Needed: a carrier for two rollers that press a steel sealing strip back onto a machine's base, at one end of a moving carriage. x from the carriage's middle, z from the bed.

- Rollers: 8 mm across, 12.4 long, centred at x 106, y ±48, z 65.8, on 3 mm pins.
- Carriage: ledges with tops at z 68.5, M3 threads at x 80.5, y ±64.
- Strip: top at z 61.8 under the rollers; from there it rises toward the carriage on a 100 mm radius, up to a 16° slope. Only the rollers may touch it.
- A cover above: underside at z 72.8 over x 100, falling to 71.3 at x 109; two screw bosses reach down to z 72 at y ±28, from x 75 to 86.
- Each roller is pushed up with about 14 N.
- Dusty; 1,600 a year.

The frame reaches 29 mm out from its screws in a thin gap between strip and cover, so stiffness counts. Glass-filled nylon, moulded, gives that in one piece, with side pins forming the axle holes.

A crossbar 7 mm wide and 3.5 thick joins two forks. Each roller twists it with 14 x 25.5 = 357 N mm, about 17 MPa. Between the forks it thins to 2.5 mm, 1 mm below the cover's bosses.

The forks have 3.5 mm cheeks with 13 mm between them, 0.3 mm clear on each side of a roller. The cheeks reach down to z 63 only near the pin. From 2 mm behind it their lower edge climbs toward the crossbar, because the strip rises there and would rub. Their tops slope down toward the tip under the falling cover.

The part in build123d (millimetres):

```python
"""Roller frame."""

from build123d import *

CLEAR = {3: 3.4, 4: 4.5, 6: 6.6, 8: 9}
WALL_Z = 61.5
LEDGE_Y = 68
LEDGE_Z = 68.5
FRAME_SCREW = (80.5, 64)
DRAFT = 1.5
STRIP_T = 0.3
ROLLER_X = 106
ROLLER_Y = 48
ROLLER_D = 8
ROLLER_BORE = 3.1
ROLLER_PRESS = 0.03  # the rollers bear on the strip
ROLLER_Z = WALL_Z + STRIP_T + ROLLER_D / 2 - ROLLER_PRESS
FRAME_X, FRAME_T, FRAME_WAIST_T, FORK_W, CHEEK_T, CHEEK_Z, CHEEK_TIP, CHEEK_FROM = (77, 84), 3.5, 2.5, 20, 3.5, 63, 3.2, 6
CHEEK_HEEL = 2  # a cheek rises from just behind its pin, as the springy strip leaves the roller at a slope
DOWN = (Align.CENTER, Align.CENTER, Align.MAX)


def on_side(y, places):
    """Places (x, z) on the side face at y, looking outward."""
    return [Location(Plane(origin=(x, y, z), x_dir=(1, 0, 0), z_dir=(0, y, 0))) for x, z in places]


def on_top(z, places):
    return [Location((x, y, z)) for x, y in places]


def span(x, y, z, mode=Mode.ADD):
    """A box between two limits on each axis."""
    with Locations((sum(x) / 2, sum(y) / 2, sum(z) / 2)):
        Box(abs(x[1] - x[0]), abs(y[1] - y[0]), abs(z[1] - z[0]), mode=mode)


def bore(places, d, depth, lead_in=0):
    with Locations(*places):
        Cylinder(d / 2, depth, align=DOWN, mode=Mode.SUBTRACT)
        if lead_in:
            Cone(d / 2, d / 2 + lead_in, lead_in, align=DOWN, mode=Mode.SUBTRACT)


tip, knee = ROLLER_X + CHEEK_TIP, ROLLER_X - CHEEK_FROM
top, waist = LEDGE_Z + FRAME_T, ROLLER_Y - FORK_W / 2 - CHEEK_T
cheeks = [s * ROLLER_Y + k * (FORK_W - CHEEK_T) / 2 for s in (1, -1) for k in (1, -1)]
with BuildPart() as frame:
    with BuildSketch(Plane.XY.offset(LEDGE_Z)):
        with Locations((sum(FRAME_X) / 2, 0)):
            RectangleRounded(FRAME_X[1] - FRAME_X[0], 2 * LEDGE_Y, 1.5)
    extrude(amount=FRAME_T, taper=DRAFT)
    for start, width, taper, mode in ((FRAME_X[0], FORK_W, DRAFT, Mode.ADD), (knee, FORK_W - 2 * CHEEK_T, -DRAFT, Mode.SUBTRACT)):
        with BuildSketch(Plane.XY.offset(LEDGE_Z)):
            with Locations((start, ROLLER_Y), (start, -ROLLER_Y)):
                Rectangle(tip - start, width, align=(Align.MIN, Align.CENTER))
        extrude(amount=FRAME_T, taper=taper, mode=mode)
    span(FRAME_X, (-waist, waist), (LEDGE_Z + FRAME_WAIST_T, top), Mode.SUBTRACT)  # under the cover's bosses
    with BuildSketch(Plane((0, 0, LEDGE_Z), x_dir=(1, 0, 0), z_dir=(0, 0, -1))):
        with Locations(*[(FRAME_X[1], y) for y in cheeks]):
            Rectangle(tip - FRAME_X[1], CHEEK_T, align=(Align.MIN, Align.CENTER))
    extrude(amount=LEDGE_Z - CHEEK_Z, taper=DRAFT)
    with BuildSketch(Plane.XZ):  # clear of the strip below and of the cover above
        Polygon((FRAME_X[1], LEDGE_Z), (FRAME_X[1], CHEEK_Z), (ROLLER_X - CHEEK_HEEL, CHEEK_Z), align=None)
        Polygon((knee, top), (tip, top - FRAME_T / 2), (tip, top), align=None)
    extrude(amount=LEDGE_Y, both=True, mode=Mode.SUBTRACT)
    bore(on_top(top, [(FRAME_SCREW[0], s * FRAME_SCREW[1]) for s in (1, -1)]), CLEAR[3], FRAME_T)
    for s in (1, -1):
        bore(on_side(s * (ROLLER_Y + FORK_W / 2), [(ROLLER_X, ROLLER_Z)]), ROLLER_BORE, FORK_W)

result = frame.part
```
